This part lets a toothed track pulley turn freely on a fixed axle. Measure along the axle from its 18 mm shoulder. From there the axle is 15 mm in diameter and 53.2 long, with an M6 screw and an 18 mm washer at its end.

The plastic pulley has a web from 27 to 40 mm, with a 36 mm bore and four 5.5 mm holes on a 52 mm circle. Its screws are M5 x 20 on 1 mm washers and come from the outer side. On the inner side the pulley is hollow: 66 mm across from 15 to 27, and 76 mm nearer the shoulder.

The belt's middle lies at 27 mm. It pulls with up to 460 N at 100 rpm, in spray and grit. The pulley must come off without disturbing what it turns on. Quantity: 300 a year.

460 N at 27 mm calls for a bearing on each side of that plane. I take two sealed 6902, 15 x 28 x 7, at the ends of a 53 mm hub. Their centres are at 3.5 and 49.5 mm, so each carries about half, some 230 N. The axle is 0.2 mm longer than the hub.

The hub is turned from 6061-T6 and anodised against the water. Both seats are 27.98 mm for a press fit, and the 23 mm bore between them leaves a 2.5 mm shoulder behind each outer ring. The 36 mm body keeps 4 mm of wall round the bearings.

A flange 64 mm across and 6 thick ends at 27 mm, against the web, and fits the 66 mm hollow. Four M5 threads go through it: a 20 mm screw less washer and web leaves 6 mm, the whole flange. Beyond it a 35.95 mm spigot centres the pulley, which slides off outward while hub and bearings stay on the axle.

CAD program (build123d, mm):

```python
"""Idler hub."""

import math
from functools import cache
from build123d import *

EDGE = 0.5  # lead-in on turned pieces
PULLEY_SCREWS = 52
HUB_D = 36
HUB_FLANGE = (64, 6)
DRIVE_HUB = [HUB_FLANGE, (HUB_D - 0.05, 26)]
BEARING_SEAT = 27.98  # 28 N7
IDLER_HUB, IDLER_HUB_BORE = [(HUB_D, 21), *DRIVE_HUB], [(BEARING_SEAT, 7), (23, 39), (BEARING_SEAT, 7)]  # two 6902
UP = (Align.CENTER, Align.CENTER, Align.MIN)


def up(z):
    return Pos(0, 0, z)


def ring_of(circle, count=4, first=45):
    return [Rot(0, 0, first + k * 360 / count) * Pos(circle / 2, 0, 0) for k in range(count)]


def outline(points, plane=Plane.XY, radius=0):
    with BuildSketch(plane) as sketch:
        with BuildLine():
            Polyline(*points, close=True)
        make_face()
        if radius:
            fillet(sketch.vertices(), radius)
    return sketch.sketch


def rod(places, d, length, mode=Mode.ADD):
    """A cylinder that stands on each place."""
    with Locations(*places):
        Cylinder(d / 2, length, align=UP, mode=mode)


def holes(places, d, depth):
    """A hole down from each place."""
    rod([p * up(-depth) for p in places], d, depth + 0.5, Mode.SUBTRACT)


def length(steps):
    return sum(step[1] for step in steps)


def profile(steps, inside=False):
    """The (radius, z) corners of a stepped shaft or bore, with a lead-in at each end and on each shoulder; grooves stay sharp."""
    s, points, z = -1 if inside else 1, [], 0
    sizes = [-math.inf, *[s * d / 2 for d, _ in steps], -math.inf]
    for k, (d, long) in enumerate(steps, 1):
        groove = [0 < j <= len(steps) and sizes[j - 1] > sizes[j] < sizes[j + 1] for j in (k - 1, k + 1)]
        first, last = [sizes[k] - sizes[j] >= 2 * EDGE and long > 3 * EDGE and not (sharp and not inside) for j, sharp in zip((k - 1, k + 1), groove)]
        points += [(d / 2 - s * EDGE, z), (d / 2, z + EDGE)] if first else [(d / 2, z)]
        z += long
        points += [(d / 2, z - EDGE), (d / 2 - s * EDGE, z)] if last else [(d / 2, z)]
    return points


def turned(steps, bore=None):
    """Half the section of a turned piece along z; bore is a list of steps or one diameter."""
    bore = [(bore, length(steps))] if isinstance(bore, (int, float)) else bore
    inner = profile(bore, True) if bore else [(0, 0), (0, length(steps))]
    return outline([*profile(steps), *inner[::-1]], Plane.XZ)


@cache
def make_idler_hub():
    with BuildPart() as hub:
        revolve(turned(IDLER_HUB, IDLER_HUB_BORE))
        holes([up(length(IDLER_HUB[:2])) * p for p in ring_of(PULLEY_SCREWS)], 5, HUB_FLANGE[1])
    return hub.part


result = make_idler_hub()
```
